Raw and finished parts wait in nests on low stands beside a machine tool. This part is the stand's level top rail: it rests on two legs of 101.6 mm square tube, 420 mm apart between centres, and should end flush with their outer faces once a 3 mm cap is welded over each end. A nest of up to 100 kg clamps round it anywhere between the legs and accepts rails of up to 120 mm square. The underside is welded to a plate at each leg. The hall is indoors, with oil mist. Annual need: 120.

Strength hardly matters here. With 1,000 N in the middle of 420 mm the moment is 105 N m. A 101.6 mm square tube with a 4.76 mm wall has a section modulus of about 54,000 mm³, so the stress is 2 MPa.

What counts is a shape that a nest can grip and that meets the legs without a step. I therefore use the legs' own tube size, in S235, sawn square. The closed section also resists a nest that hangs off to one side.

Outside the legs measures 420 + 101.6 = 521.6 mm. Two caps take about 6 mm, so the bar is cut to 515 mm.

Once both caps are welded on, the tube is sealed. A 6 mm hole in the middle of the underside lets the hot air out, and there it collects no oil or dust.

CAD program (FreeCAD, mm):

```python
"""Trestle bar."""

import math

import FreeCAD as App
import Part
from FreeCAD import Vector

TRESTLE_W = 101.6
TRESTLE_R = 9
TRESTLE_WALL, BAR_VENT_D = 4.76, 6
BAR_L = 515


def rounded_rectangle(w, h, r):
    """Face in the YZ plane, centred on the origin."""
    arcs = []
    for i, (sy, sz) in enumerate([(1, 1), (-1, 1), (-1, -1), (1, -1)]):
        centre = Vector(0, sy * (w / 2 - r), sz * (h / 2 - r))
        angles = [math.radians(90 * i + a) for a in (0, 45, 90)]
        points = [centre + Vector(0, r * math.cos(a), r * math.sin(a)) for a in angles]
        arcs.append(Part.Arc(*points).toShape())
    edges = []
    for i, arc in enumerate(arcs):
        start = arcs[i - 1].Vertexes[-1].Point
        end = arc.Vertexes[0].Point
        edges += [Part.LineSegment(start, end).toShape(), arc]
    return Part.Face(Part.Wire(edges))


def tube_section(w, h, wall, r):
    outer = rounded_rectangle(w, h, r)
    inner = rounded_rectangle(w - 2 * wall, h - 2 * wall, r - wall)
    return outer.cut(inner).Faces[0]


section = tube_section(TRESTLE_W, TRESTLE_W, TRESTLE_WALL, TRESTLE_R)
bar = section.translated(Vector(-BAR_L / 2, 0, 0)).extrude(Vector(BAR_L, 0, 0))

# vent through the bottom wall only
vent = Part.makeCylinder(BAR_VENT_D / 2, TRESTLE_W, Vector(0, 0, -TRESTLE_W))
bar = bar.cut(vent)

result = bar
Part.show(result)
```
